One end of a hand-cranked drive frame is this part, and two water hoses slide in and out past it, their nuts reaching 19 mm from the hoses' common axis. Sideways and upward from that axis, it meets four 12 mm square bars with M6 threads at ±48.5 and 3 or 71 mm, a 12 mm guide rod at -16 and 45.5, the lead screw's 22 x 7 mm ball bearing at 16 and 45.5, and on the outside a 38 mm square motor blank with four 4.5 mm holes 27 mm apart at 16 and 74; a folded cover, 109 mm wide inside, is held at both sides 30.5 mm up. The rod's collar or the bearing presses outward with up to 290 N, another bearing holds the screw's far end, an earth strap needs two M3 points, and the bake is at 230 °C; make 40 a year.

Rod and screw must stay parallel, so their seats are milled from the inner face in one set-up. The plate is 9.5 mm of 6061 aluminium, light and quick to machine.

The bearing's seat is 7.4 mm deep for a 7 mm bearing. The 0.4 mm of float keeps the frame bolts from squeezing the two bearings. A 16 mm hole behind it clears the turning inner ring. The rod's socket is 5 mm deep, which leaves 4.5 mm for a countersunk M4 screw from outside.

A notch 51 mm wide, open at the bottom, reaches 22.5 mm above the hoses' axis and clears their nuts. The 290 N bends the plate most at the bearing: 290 x 32.5 x 64.5 / 97 = 6,270 N·mm, over 550 mm³, or 11 MPa.

The top rises to 93 mm to carry the motor's seat, with a 12 mm shaft hole. Threads in the edges take cover and earth strap.

The model, in CadQuery:

```python
"""End plate."""

import cadquery as cq

PITCH = {3: 0.5, 4: 0.7, 5: 0.8, 6: 1, 12: 1}
CLEAR = {3: 3.4, 4: 4.5, 5: 5.5, 6: 6.6}
SUNK = 2.24  # a countersunk head, in thread diameters
SIDES = (-1, 1)
FRAME_W, FRAME_LO, FRAME_HI, PLATE_T = 109, -3, 77, 9.5
BAR = 12
BAR_Y, BAR_ZS = (FRAME_W - BAR) / 2, (FRAME_LO + BAR / 2, FRAME_HI - BAR / 2)
BARS = [(s * BAR_Y, z) for s in SIDES for z in BAR_ZS]
END_TOP, END_R, NOTCH_W, NOTCH_TOP, NOTCH_R, EARTH_Y = 93, 4, 51, 22.5, 6, 40
FRONT_SCREW_Z = 30.5
DRIVE_Y, DRIVE_Z = 16, 45.5
SCREW_AT, ROD_AT, BLANK_AT = (DRIVE_Y, DRIVE_Z), (-DRIVE_Y, DRIVE_Z), (DRIVE_Y, 74)
BLANK_HOLES = [(s * 13.5, t * 13.5) for s in SIDES for t in SIDES]
MOTOR_HOLE = 12
END_FLOAT = 0.4
BEARING_D = 22
BEARING_W = 7
BEARING_RELIEF = 16
SLIP = 0.02
LEAD_IN = 0.5
ROD_D = 12
ROD_SOCKET = 5

w, n = FRAME_W / 2, NOTCH_W / 2
plate = (
    cq.Workplane("XY")
    .polyline([(-w, FRAME_LO), (-n, FRAME_LO), (-n, NOTCH_TOP), (n, NOTCH_TOP),
               (n, FRAME_LO), (w, FRAME_LO), (w, END_TOP), (-w, END_TOP)])
    .close()
    .extrude(PLATE_T)
)

# bearing seat and rod socket, with their lead-in chamfers
plate = (
    plate.faces(">Z").workplane(origin=(0, 0, 0))
    .pushPoints([SCREW_AT]).hole(BEARING_D + SLIP, BEARING_W + END_FLOAT)
    .pushPoints([ROD_AT]).hole(ROD_D + SLIP, ROD_SOCKET)
    .faces(">Z").edges("%CIRCLE").chamfer(LEAD_IN)
)

# rounded corners of the top and the notch
plate = plate.edges("|Z and >Y").fillet(END_R)
plate = (
    plate.edges("|Z")
    .edges(cq.selectors.BoxSelector((-n - 1, FRAME_LO - 1, -1), (n + 1, NOTCH_TOP + 1, PLATE_T + 1)))
    .fillet(NOTCH_R)
)

# frame bolts, shaft hole, motor shaft and blank screws
plate = (
    plate.faces(">Z").workplane(origin=(0, 0, 0))
    .pushPoints(BARS).hole(CLEAR[6])
    .pushPoints([SCREW_AT]).hole(BEARING_RELIEF)
    .center(*BLANK_AT).hole(MOTOR_HOLE)
    .pushPoints(BLANK_HOLES).hole(4)
)

# rod screw
plate = plate.faces("<Z").workplane(origin=(*ROD_AT, 0)).cskHole(CLEAR[4], SUNK * 4, 90)

# earth screws: the thread, then the core drilled deeper
plate = (
    plate.faces(">Y").workplane(origin=(0, END_TOP, PLATE_T / 2))
    .pushPoints([(s * EARTH_Y, 0) for s in SIDES])
    .cboreHole(3 - PITCH[3], 3, 6, 6 + 2 * PITCH[3])
)

# cover screws
for side in ("<X", ">X"):
    plate = (
        plate.faces(side).workplane(origin=(0, FRONT_SCREW_Z, PLATE_T / 2))
        .cboreHole(4 - PITCH[4], 4, 8, 8 + 2 * PITCH[4])
    )

result = plate
```
